Children pose this toy dinosaur's left arm by hand, and it has to stay put. Measured outward from the robot's middle plane along the shoulder axis, the torso's face is at 14.7 mm; behind it come a recess 5.6 mm across and 1.3 mm deep for a 4 × 1 mm O-ring, a 4.2 mm hole, and from 11.6 mm inward a chamber 5.9 mm across, and the torso closes round all this from front and back. The arm swings about 80° between foot and jaw, a child may pull sideways at the claw with 5 N, nothing may reach beyond 24 mm, and 200,000 are needed a year.

Because the torso closes round the shoulder, the arm can be one piece with a peg that is trapped, not screwed. The peg is 4 mm, to suit the O-ring, and ends in a 5.6 mm flange from 10.3 to 11.5 mm out, 0.1 mm clear of the chamber's shoulder.

ABS moulding gives arm, claw and peg in one shot; slides from front and back form the groove behind the flange, and the front one also forms the grooves between the fingers, which lie across the draw. A 2 mm core up the peg avoids a sink mark in the shoulder disc. The hollow peg still holds: 5 N at about 22 mm is 110 N·mm, over 5.9 mm³ that is 19 MPa.

The elbow is rigid, 11 mm below the shoulder. Further pockets from the inner face even out the walls where the upper arm and elbow are thick. The claw is 6.4 mm wide, and two shallow grooves make three fingers without thin tips that would snap. The shoulder disc ends 21.2 mm out.

The model, in CadQuery:

```python
"""Arm left."""

import math
import cadquery as cq

DRAFT = 1
ARM_IN, ARM_OUT = 14.8, 21.2
HUB_D, ELBOW_D, UPPER_ARM = 8.4, 6, 11
FOREARM = [(0, -9.4), (-7.6, -8.4, 20), (-11.4, -8.3), (-11.4, -11.1), (-7.5, -10.9, 15), (0, -12.6)]
CLAW = [(-9.6, -8.1, 0.5), (-13.1, -7.8, 0.5), (-15.7, -11, 0.5), (-15.4, -15.3, 0.5), (-13.2, -17.5, 0.5), (-11.7, -16.5, 0.5), (-12.9, -14.4, 1), (-12.4, -12.2, 2), (-9.6, -11.1, 0.5)]
CLAW_W, FINGERS, KNUCKLE = 6.4, 3, -13.5  # the grooves between the fingers end at the knuckle
ARM_PEG_D, ARM_FLANGE_D, ARM_FLANGE_OUT, ARM_FLANGE_T = 4, 5.6, 11.5, 1.2


def side(out=0, at=(0, 0)):
    """The workplane that far out on the left, with x and z as its axes and its origin at at."""
    return cq.Workplane("XZ", origin=(at[0], -out, at[1]))


def outline(plane, corners, inset=0):
    """A closed wire through the counterclockwise corners, each with its radius, drawn in by inset."""
    spots, runs = [cq.Vector(c[0], c[1]) for c in corners], []
    for k, corner in enumerate(corners):
        come, go = (spots[k] - spots[k - 1]).normalized(), (spots[(k + 1) % len(spots)] - spots[k]).normalized()
        turn = math.atan2(come.cross(go).z, come.dot(go))
        inward = cq.Vector(0, 0, 1).cross((come + go).normalized())
        spot = spots[k] + inward * (inset / math.cos(turn / 2))
        radius = max(corner[2] - math.copysign(1, turn) * inset, 0.4) if len(corner) > 2 else 0
        reach, sag = radius * abs(math.tan(turn / 2)), math.copysign(radius, turn) * (1 / math.cos(turn / 2) - 1)
        runs.append([spot - come * reach, spot + inward * sag, spot + go * reach] if radius else [spot])
    wire = plane.moveTo(runs[0][-1].x, runs[0][-1].y)
    for run in runs[1:]:
        wire = wire.lineTo(run[0].x, run[0].y)
        if len(run) == 3:
            wire = wire.threePointArc(run[1], run[2])
    if len(runs[0]) == 3:
        wire = wire.lineTo(runs[0][0].x, runs[0][0].y).threePointArc(runs[0][1], runs[0][2])
    return wire.close()


def pad(plane, corners, depth, inset=0, edge=0):
    """An extrusion that narrows by the draft away from the plane; edge rounds its far end."""
    prism = outline(plane, corners, inset).extrude(depth, taper=DRAFT)
    return prism.faces("<Y").edges().fillet(edge) if edge else prism


def trim_disc(d, out, ring, z=0):
    """A bevelled disc with a ring groove in its face, turned about the y direction at height z."""
    groove = [(ring / 2 + 0.25, out - 0.1), (ring / 2 + 0.1, out - 0.35), (ring / 2 - 0.1, out - 0.35), (ring / 2 - 0.25, out)]
    corners = [(0, ARM_IN), (d / 2 + 0.02 * (out - ARM_IN), ARM_IN), (d / 2, out - 0.13 * d, 0.4), (d * 0.37, out - 0.1, 0.4), *groove, (0, out)]
    plane = cq.Workplane(cq.Plane(origin=(0, 0, z), xDir=(1, 0, 0), normal=(0, 0, -1)))
    return outline(plane, corners).revolve(360, (0, 0), (0, 1))


def arm_cores():
    """Pockets from the inner side that keep the walls even."""
    flange = ARM_FLANGE_OUT - ARM_FLANGE_T
    top = -HUB_D / 2 - 0.8
    return [
        side(flange).circle(1).extrude(ARM_OUT - flange - 2, taper=0.6),
        side(ARM_IN, (0, -UPPER_ARM)).circle((ELBOW_D - 2.8) / 2).extrude(4.3, taper=DRAFT),
        pad(side(ARM_IN), [(-0.9, -UPPER_ARM, 0.5), (0.9, -UPPER_ARM, 0.5), (0.9, top, 0.5), (-0.9, top, 0.5)], 3.4),
    ]


def make_arm_left():
    flange = ARM_FLANGE_OUT - ARM_FLANGE_T
    arm = pad(side(ARM_IN), CLAW, CLAW_W, edge=0.3)
    for k in range(1, FINGERS):
        out = ARM_IN + CLAW_W * k / FINGERS
        groove = cq.Workplane("XY").box(KNUCKLE + 20, 0.4, 15, centered=False).translate((-20, -out - 0.2, -20))
        arm = arm.cut(groove.cut(pad(side(ARM_IN), CLAW, CLAW_W, inset=0.3)))
    arm = (
        arm.union(pad(side(ARM_IN), FOREARM, 5.4, edge=0.7))
        .union(pad(side(ARM_IN), [(-2.6, 0), (-2.1, -UPPER_ARM), (2.1, -UPPER_ARM), (2.6, 0)], 4.9, edge=0.9))
        .union(trim_disc(HUB_D, ARM_OUT, 4.2))
        .union(trim_disc(ELBOW_D, ARM_OUT - 0.4, 3.1, -UPPER_ARM))
        .union(side(flange).circle(ARM_PEG_D / 2).extrude(ARM_IN - flange))
        .union(side(flange).circle(ARM_FLANGE_D / 2).extrude(ARM_FLANGE_T))
    )
    for pocket in arm_cores():
        arm = arm.cut(pocket)
    return arm


result = make_arm_left()
```
